- Job: the fixed pointer by which a fitter sets a welding robot's shoulder to zero. It points at a groove in the arm's turning hub.
- Datum: an M4 thread, 7 mm deep, in an unmachined, flat front face of the iron turret.
- A 3 mm dowel stands 4 mm out of that face, 9 mm from the thread, on the side away from the hub.
- The hub's end face lies 38 mm from the thread on the other side. Its groove is 2 mm wide and level with the thread.
- The hub turns past with the arm; stay at least 5 mm off its end face.
- A cast lug on the arm sweeps past too, about 6 mm in front of the turret's face. Its path begins 14 mm from the thread, on the hub's side.
- The pointer must return to the same place after removal.
- No load but knocks from hands and tools. Spatter and dust.
- 400 a year.

The pointer has to bridge most of 38 mm, stay straight when knocked, and come back to the same place. A flat blank can do all that, so I laser-cut it from 4 mm S355 and zinc-plate it; no bend is needed.

The body is 13 mm wide. Over its last 9 mm it narrows to a tip with a 1 mm radius, fine enough to judge against a 2 mm groove. The tip ends about 31 mm from the screw, which leaves nearly 7 mm to the hub.

One M4 screw would let the tab swing. The second hole fits over the dowel with 0.02 mm of play, but that alone does not fix the angle: the 4.5 mm screw hole leaves 0.25 mm each way, and on one dowel the tip, 40 mm from it, can shift by 0.25 x 40 / 9 = 1.1 mm each way, over half the groove's width. So I ask the turret's designer for a second 3 mm dowel, 24 mm from the thread, in line with the first and standing out as far. The tab's heel runs on to 29 mm from the screw and has a slot for that dowel, 3.02 mm wide and 4 mm long. With both dowels the tip can shift by only 0.01 + 0.02 x 40 / 15 = 0.06 mm each way, so the pointer returns to the same place. Hole and slot are finished after the laser and the plating, because a cut edge is too rough for such a fit and the zinc would close it. The plate is as thick as the dowels stand out, so the dowels end flush, and the arm's lug passes about 2 mm in front of it. The other corners are rounded to 2 mm.

CAD program (CadQuery, mm):

```python
"""Zero tab."""

import cadquery as cq

CLEARANCE = {3: 3.4, 4: 4.5, 5: 5.5, 6: 6.6, 8: 9, 10: 11, 16: 18}
TIGHT = 0.02  # widens the dowels' hole and slot, so that the tab slides over the dowels

TAB_SIZE = (-32, 29, 13, 4)
TAB_PIN = (9, 0)
TAB_PIN_D = 3
TAB_SLOT, TAB_SLOT_LENGTH = (24, 0), 4  # for the second dowel, which sets the angle; its length allows for the dowels' spacing

tip, heel, width, thick = TAB_SIZE
tab = (
    cq.Workplane("XY")
    .polyline([(tip, 0), (tip + 9, -width / 2), (heel, -width / 2), (heel, width / 2), (tip + 9, width / 2)])
    .close()
    .extrude(thick)
    .edges("|Z and (not <X)")
    .fillet(2)
    .edges("<X")
    .fillet(1)
    .faces(">Z")
    .workplane(origin=(0, 0, 0))
    .pushPoints([(0, 0)])
    .hole(CLEARANCE[4])
    .pushPoints([TAB_PIN])
    .hole(TAB_PIN_D + TIGHT)
    .pushPoints([TAB_SLOT])
    .slot2D(TAB_SLOT_LENGTH, TAB_PIN_D + TIGHT)
    .cutThruAll()
)

result = tab
```
